Takes paper sticks, 7 x 260 mm, one at a time from a feed roller and lays each on a fixed line, from which a rod pushes it out endwise.

- Origin: the line on which the stick's axis must rest, at the inner face of the left side plate. x along the stick, y to the rear, z up.
- Side plates: 266 mm apart; the part spans the gap.
- Roller: 60 mm across, axis at y -90, z 76. It turns top to front, and an open groove, 8 mm wide and 7.6 mm deep, takes one stick a turn and drops it on the way down. The stick mustn't roll off at the front.
- Position of the resting axis: within 0.3 mm.
- A moving holder comes down through x 188 to 256, everywhere behind y -17, and its slide through x 188 to 262, behind y 14. The slide also crosses the part's left, with its lower edge at z 20. Keep that clear.
- An M4 barrel sensor at x 108 must see each stick roll past, about 14 mm before it stops.
- Dry paper dust; 300 a year.

A stick rolls by itself and centres itself in a vee, so one folded strip does the job: 2 mm DC01, laser-cut, bent once, welded in and zinc-plated.

The ramp falls at 24° from y -112, z 46. At its end a lip rises at 45°, and the stick lies between the two faces with its axis within about 0.15 mm of the line. The bend's 2 mm inside radius is smaller than the stick's 3.5 mm, so the stick touches the flats, not the bend.

Left of the notch the lip runs on at 45° to y 20, z 15. The stick reaches it at about 0.65 m/s. The turn of 69° leaves it 57% of that, 0.37 m/s, which takes a rolling stick 10 to 11 mm up (3/4 v²/g). Over a lip 8 mm lower, like the one right of the notch, about 10 mm would take it; over this one it takes about 18 mm (14.9 + 3.5). The edge is still 5 mm under the holder's slide.

Near the top the ramp passes the roller with a 6.4 mm gap, less than a stick, so a stick that lies behind it can only go downhill. But turning top to front, the roller lets the stick slide out of its groove at about y -118, 6 mm in front of the ramp's top edge, and it falls past the part. So the electrical designer is asked to swap the feed motor's two leads, which turns the roller the other way, top to rear; the stick then lands on the ramp at about y -55. The ramp is drawn for that turn, and doesn't work with the other.

For the holder, a notch from x 186 to 258 takes away the lip and the last 21 mm of the ramp. The stick still rests on 186 mm at the left, under its middle, and on 2 to 8 mm at the right. There the lip ends at y 13.2, only 0.8 mm in front of the holder's slide.

The sensor screws into an M4 thread square to the ramp, 16 mm above the bend.

The model, in build123d:

```python
"""Chute. Drawn in the whole machine's coordinates: the brief's origin is at x 222, y 240, z 140, and the axes run the same way."""

import math
from build123d import *

CUT = Mode.SUBTRACT
RIGHT = (1, 0, 0)


def rounded(points):
    """A polygon; a third number rounds that corner."""
    ends = []
    for before, here, after in zip([points[-1], *points], points, [*points[1:], points[0]]):
        p, r = Vector(*here[:2]), here[2] if len(here) > 2 else 0
        a, b = (Vector(*before[:2]) - p).normalized(), (Vector(*after[:2]) - p).normalized()
        half = math.radians(a.get_angle(b)) / 2
        ends.append((p + a * (r / math.tan(half)), p + (a + b).normalized() * (r / math.sin(half) - r), p + b * (r / math.tan(half))) if r else (p,))
    with BuildSketch() as s:
        with BuildLine():
            for this, following in zip(ends, [*ends[1:], ends[0]]):
                if len(this) == 3:
                    ThreePointArc(*this)
                if (this[-1] - following[0]).length > 1e-6:
                    Line(this[-1], following[0])
        make_face()
    return s.sketch


def strip(points, t, r=None):
    """The section of a bent sheet: the points lie on one face, the metal to their left; r is the inside radius of each bend."""
    radii = r if isinstance(r, tuple) else (r or t,) * (len(points) - 2)
    ways = [(Vector(*b) - Vector(*a)).normalized() for a, b in zip(points, points[1:])]
    lefts = [Vector(-w.Y, w.X) for w in ways]
    near, far = [], []
    for k, p in enumerate(points):
        a, b = lefts[max(k - 1, 0)], lefts[min(k, len(lefts) - 1)]
        q, turn = Vector(*p) + (a + b) * (t / (1 + a.dot(b))), a.cross(b).Z
        inside = radii[k - 1] if abs(turn) > 1e-6 else 0
        near.append((*p, inside and inside + t * (turn > 0)))
        far.append((q.X, q.Y, inside and inside + t * (turn < 0)))
    return rounded(near + far[::-1])


def along_x(sketch, x0, x1, mode=Mode.ADD):
    """Extrudes a sketch drawn in (y, z)."""
    extrude(Plane.YZ.offset(x0) * sketch, x1 - x0, dir=RIGHT, mode=mode)


LINK_T = 10
LINK_GAP = 2
BRACKET_Y = 296
UPPER_Y = BRACKET_Y - 4
FORE_Y = UPPER_Y - LINK_T - LINK_GAP
SPINDLE_D = 54
WRIST_OUT = LINK_T + 3 + SPINDLE_D / 2  # the sizes down to here serve only to place STICK_Y
STICK_Y = FORE_Y - WRIST_OUT
FEED_X = 440
PICK_Z = 140
BIN_X = (222, 488)
CHUTE = [(128, 186), (STICK_Y + 0.8, PICK_Z - 4.3), (STICK_Y + 11.8, PICK_Z + 6.7)]  # a stick lies in its vee with its axis at STICK_Y, PICK_Z
CHUTE_T, CHUTE_NOTCH = 2, (FEED_X - 32, FEED_X + 40)
CHUTE_HIGH_LIP = (STICK_Y + 20, PICK_Z + 14.9)  # left of the notch the lip runs on to here, so that a stick can't roll over it
CHUTE_SLOPE = math.degrees(math.atan2(CHUTE[1][1] - CHUTE[0][1], CHUTE[1][0] - CHUTE[0][0]))
CHUTE_SENSOR = Location((330, *CHUTE[1]), (CHUTE_SLOPE, 0, 0)) * Pos(0, -16, 0)

with BuildPart() as p:
    along_x(strip([CHUTE_HIGH_LIP, *CHUTE[1::-1]], CHUTE_T), BIN_X[0], FEED_X)
    along_x(strip(CHUTE[::-1], CHUTE_T), FEED_X, BIN_X[1])  # the notch parts the high lip from the low one
    with Locations(CHUTE_SENSOR):
        Cylinder(2, 4 * CHUTE_T, mode=CUT)
    with Locations(CHUTE_SENSOR * Pos(sum(CHUTE_NOTCH) / 2 - CHUTE_SENSOR.position.X, 25, 0)):
        Box(CHUTE_NOTCH[1] - CHUTE_NOTCH[0], 60, 60, mode=CUT)

result = p.part
```
